- Friction ring for a reel spindle. In the same form it serves as the slipping clutch of the winding reel and as the brake of the supply reel.
- Wanted: smooth slip at about 0.15 N m, without grabbing, dry.
- It lies between a flat rubbing face and a steel pressure plate 28 mm across, which turns with the spindle and can stand up to 6 mm from that face.
- A 6 mm shaft tail passes through the middle.
- The spring presses with 26 N, and a nut can raise that to 39 N.
- The clutch slips for most of a shift, at up to 35 rpm.
- The housing round it has a 35 mm bore.
- 300 a year.

The torque and the spring fix the mean radius. With cork on metal at a friction of 0.5, the top of the usual 0.3 to 0.5, 26 N needs 150 / (0.5 x 26) = 11.5 mm. A ring of 28 mm outside and 18 mm inside has just that, and ends flush with the pressure plate. Cork that grips less needs the nut: at a friction of 0.3, 26 N gives only 0.09 N m and 39 N gives 0.13 N m, which is still short. To reach 0.15 N m with the nut fully tightened, the cork must grip at 150 / (39 x 11.5) = 0.33 or more. So the nut is set by the torque measured at the reel, not by the spring's length, and a ring from each new sheet of cork is tried there first; a sheet that doesn't reach 0.15 N m is not used.

Leaving out the middle keeps the rubbing near one radius, so the ring wears evenly, and it clears the 6 mm tail.

The ring's area is 361 mm², so the pressure is 0.07 MPa at 26 N and 0.11 MPa at 39 N. Cork facings are usually kept below about 0.1 MPa, so with the nut fully tightened the ring is just over that and wears faster. Slipping at 35 rpm turns 0.55 W into heat, little for the metal on both sides.

Cork grips dry and slips without a jerk. At 3 mm thick it can wear while the nut makes up the spring's force. It is laser cut from sheet and glued to the pressure plate, so that only one face slips.

CAD program (CadQuery, mm):

```python
"""Clutch lining."""

import cadquery as cq

CLUTCH_D = 28
LINING_BORE, LINING_T = 18, 3


def make_clutch_lining():
    return cq.Workplane("XY").circle(CLUTCH_D / 2).circle(LINING_BORE / 2).extrude(LINING_T)


result = make_clutch_lining()
```
